This upright shaft swings one driven door of a cargo bay through 100 degrees. Heights are in mm above the bay's floor. It runs in two ball bearings of 8 mm bore and 5 mm width, centred at 6.4 and 266.1; the lower one's true height varies with the bends of its sheet bracket. Two hinge arms, 8 thick, are clamped on it at 26 and 249 by M4 set screws and must point the same way. A slip coupling of 8 mm bore grips it from 273 upward, 11 deep, and passes at most 1.5 N m. A visitor's pull can put 100 N on one arm. 4,000 a year, indoors.

The bearings fix the diameter at 8 mm, so the questions are strength and location. Drawn C45 bar is faced to 282.5 mm, grooved, milled, ground to 7.96 so that it slides through both bearings, and blackened.

Three flats, all on one side, take the set screws of both arms and the coupling. They line the arms up and keep burrs below the running surface.

Two clip grooves hug the upper bearing. Locating the shaft there alone leaves it free in height at the lower one, whose place varies, until retaining compound fixes it there.

The drive torque passes both grooves, where 6 mm of core is left: 16 × 1,500/(π × 6³) is 35 MPa. A 100 N pull on the lower arm, 20 mm from its bearing, bends the shaft with about 1.8 N m; even with the flat that is under 50 MPa. Both are low for this steel.

The model, in CadQuery:

```python
"""Door shaft."""

import cadquery as cq

HINGE_ARM_ZS = (26, 249)
CASSETTE_ZS = (5, 267.5)
DOOR_SHAFT_D = 8
DOOR_SHAFT_ZS = (1.5, 284)
DOOR_SHAFT_FLAT = 3.3
COUPLING_Z = 273
BEARINGS = {"6003": (17, 22.8, 35, 10), "6805": (25, 28.8, 37, 7), "F688": (8, 10.2, 16, 5)}  # bore, inner ring, outside, width

LEAD_IN = 0.5


def ring(outer, inner, z0, z1):
    return cq.Workplane("XY", origin=(0, 0, z0)).circle(outer / 2).circle(inner / 2).extrude(z1 - z0)


def flat(z0, z1, height):
    """What is milled off a shaft to leave a flat that looks toward +x."""
    return cq.Workplane("XY").box(10, 30, z1 - z0, centered=(False, True, False)).translate((height, 0, z0))


F688_FLANGE, E_CLIP = 1.1, (6, 0.75)  # groove for DIN 6799 size 6
DOOR_SHAFT_GROOVES = [CASSETTE_ZS[1] + F688_FLANGE - BEARINGS["F688"][3] - E_CLIP[1], CASSETTE_ZS[1] + F688_FLANGE]  # the top bearing locates the shaft; retaining compound fixes it in the lower one, wherever the bends put that
DOOR_SHAFT_FLATS = [(z - 5, z + 5) for z in HINGE_ARM_ZS] + [(COUPLING_Z + 1, DOOR_SHAFT_ZS[1] + 1)]


def make_door_shaft():
    shaft = (
        cq.Workplane("XY", origin=(0, 0, DOOR_SHAFT_ZS[0]))
        .circle((DOOR_SHAFT_D - 0.04) / 2)
        .extrude(DOOR_SHAFT_ZS[1] - DOOR_SHAFT_ZS[0])
        .edges("%CIRCLE")
        .chamfer(LEAD_IN)
    )
    for z in DOOR_SHAFT_GROOVES:
        shaft = shaft.cut(ring(DOOR_SHAFT_D + 1, E_CLIP[0], z, z + E_CLIP[1]))
    for z0, z1 in DOOR_SHAFT_FLATS:
        shaft = shaft.cut(flat(z0, z1, DOOR_SHAFT_FLAT))
    return shaft


result = make_door_shaft()
```
